A luggage robot runs on small twin wheels with a motor between the two discs. This part is one disc: it carries the tread and is driven by the motor's shaft. Datum: wheel axis, z outward from the middle of the beam that holds the motor.

- Shaft: 8.96 mm square from z 12.5 to 14.5, with corners of 1.7 mm radius; takes an M5 countersunk screw.
- The disc is clamped on a bearing's inner ring, 14.9 mm outside, face at z 12.7.
- Motor housing, standing still: 60 mm across up to z 13.4, with its screw heads; open 18.5 mm across in front of the bearing. Beam face: z 3.
- Polyurethane tread moulded on: 70 mm across, z 3.6 to 17.
- Nothing beyond z 18.5, where a cover passes.
- Steering scrub: 170 N sideways at the tread with 210 N radial at z 10.3. Once, in an emergency: 1.2 kN radial.
- Drive torque: 6.3 N m peak.
- 800 a year.

The disc has to reach round the motor, so it is a shallow cup turned from 7075-T6. Its rim is 61 mm inside, which clears the housing by 0.5 mm, and 64 outside. The web's inner face at z 13.8 clears the housing by 0.4.

That leaves a web only 1.8 mm thick. Scrub bends it with 170 x 35 + 210 x 4.4 = 6.9 N m, so the web swells from 34 mm diameter into a hub that ends at z 18. I estimate about 100 MPa, still to be tested; the alloy yields near 500.

A neck 14.8 mm across reaches in to z 12.7 and bears on the inner ring alone. The square pocket ends at z 14.7, 0.2 beyond the shaft, so the screw clamps the ring and not the shaft's end.

Two beads 0.8 mm high on the rim key the tread against side force, so its bond doesn't work alone.

CAD program (OpenSCAD, mm):

```openscad
// Wheel disc. Two beads on its rim key the tread against the side scrub of steering.

$fn = 180;
eps = 0.01;

WHEEL_IN = 3.6;
WHEEL_BEARING = [12, 21, 5];
WHEEL_BEARING_Z = 7.7;
BEARING_OUT = WHEEL_BEARING_Z + WHEEL_BEARING[2];

// the pocket by which a disc is driven
SQUARE = 9;
SQUARE_R = 1.7;
SQUARE_Z = 14.7;

RIM_D = 64;
RIM_BORE = 61;
DISC_IN = 13.8;
DISC_OUT = 15.6;
HUB_D = 13;
HUB_OUT = 18;

// the web swells to the hub, and a neck reaches in to the bearing's inner ring
HUB_FOOT = 34;
HUB_NECK = 14.8;

BEAD_H = 0.8;
BEADS_Z = [[7, 8.5], [12, 13.5]];

// M5 screw: clearance and countersink diameters
CLEAR = 5.5;
SINK = 11.2;

// Outline (radius, z) of the turned piece
RIM = [
    [RIM_D / 2, WHEEL_IN],
    for (b = BEADS_Z) each [
        [RIM_D / 2, b[0]],
        [RIM_D / 2 + BEAD_H, b[0]],
        [RIM_D / 2 + BEAD_H, b[1]],
        [RIM_D / 2, b[1]]
    ],
    [RIM_D / 2, DISC_OUT]
];
HUB = [[HUB_FOOT / 2, DISC_OUT], [HUB_D / 2, HUB_OUT], [0, HUB_OUT]];
DISC_PROFILE = concat(
    [
        [0, BEARING_OUT],
        [HUB_NECK / 2, BEARING_OUT],
        [HUB_NECK / 2, DISC_IN],
        [RIM_BORE / 2, DISC_IN],
        [RIM_BORE / 2, WHEEL_IN]
    ],
    RIM,
    HUB
);

// Countersunk clearance hole, down from the origin.
module sunk(depth) {
    rotate_extrude()
        polygon([
            [0, -depth],
            [CLEAR / 2, -depth],
            [CLEAR / 2, -(SINK - CLEAR) / 2],
            [SINK / 2, 0],
            [SINK / 2, eps],
            [0, eps]
        ]);
}

module drive_square(less = 0) {
    offset(r = SQUARE_R)
        square(SQUARE - less - 2 * SQUARE_R, center = true);
}

difference() {
    rotate_extrude() polygon(DISC_PROFILE);
    linear_extrude(SQUARE_Z) drive_square();
    translate([0, 0, HUB_OUT]) sunk(HUB_OUT);
}
```
